A bed actuator must hold its load with the power off, and this part decides when its brake drum may turn. The drum is 30 mm in diameter and 13.5 mm wide between two larger plates; seen from the front it turns counterclockwise under a sinking load, when it must be held against 1.5 N m at a friction of 0.06 and 2.6 N m at 0.10, while the other way it should turn with less than 0.5 N m. The housing offers an M4 screw hole, 9 mm ahead of the drum's rear face and 22 mm above its axis, in a boss face that looks sideways 15 mm to the right of the axis, seen from behind. Everything runs in grease, and 20,000 are needed each year.

A drum free one way and held the other calls for a wrap spring: one coiled wire, with no pawl and no current. It is wound left-handed, so a sinking load pulls its fixed leg and tightens the coils.

The wire is 2 mm spring steel in 4.5 coils at 2.4 mm pitch, 12.8 mm wide in all, which fits between the plates. It is wound 60° tighter than it sits, giving a wire moment of EIφ/L = 161,800 x 1.05 / 452 = 375 N mm. That is also about the drag in the free direction, below the 0.5 N m allowed. Wrapping multiplies the grip: at friction 0.06 it holds 0.375 x (e^1.7 - 1) = 1.7 N m, and at 0.10 about 6.

The leg leaves the drum in a straight line and ends in a 280° eye with a 4.4 mm opening for the M4 screw.

CAD program (FreeCAD, mm):

```python
"""Brake spring. Left-handed, so that the turn of a falling load wraps it tighter on the drum.

Drawn as it sits on the drum. The origin is on the drum's axis, 12.15 mm ahead of its rear face;
z points forward, -x up, and -y to the right, seen from behind.
"""

import FreeCAD as App
import Part
from FreeCAD import Vector

GEAR_X = 60
FACE = 12
HUB_X = GEAR_X - FACE / 2
DISC_FITTED = 1.35
PLATE_T = 1.2
DRUM_D = 30
DRUM_L = 13.5
DISC_X = HUB_X + FACE
DRUM_X = DISC_X + DISC_FITTED + PLATE_T
WIRE, COIL_PITCH, COILS, LEG, EYE_R, EYE_TURN = 2, 2.4, 4.5, 22, 3.2, 280
COIL_R = (DRUM_D + WIRE) / 2
COIL_X = DRUM_X + (DRUM_L + COILS * COIL_PITCH) / 2
EYE_X = COIL_X - EYE_R
EYE_Z = LEG

start, heading = Vector(0, -COIL_R, 0), Vector(-1, 0, 0)
centre = Vector(-EYE_Z, -COIL_R, EYE_X - COIL_X)
eye = [centre + App.Rotation(Vector(0, 1, 0), -EYE_TURN * part).multVec(start + heading * LEG - centre)
       for part in (0, 0.5, 1)]
coil = Part.makeHelix(COIL_PITCH, COILS * COIL_PITCH, COIL_R, 0, True)
coil.rotate(Vector(0, 0, 0), Vector(1, 0, 0), 180)
coil.rotate(Vector(0, 0, 0), Vector(0, 0, 1), -90)
leg = Part.Wire([Part.LineSegment(start, eye[0]).toShape(), Part.Arc(*eye).toShape()])

profile = Part.Wire(Part.Circle(start, heading, WIRE / 2).toShape())
spring = Part.Wire(coil.Edges).makePipeShell([profile], True, True)
spring = spring.fuse(leg.makePipeShell([profile], True, False)).removeSplitter()

result = spring
Part.show(result)
```
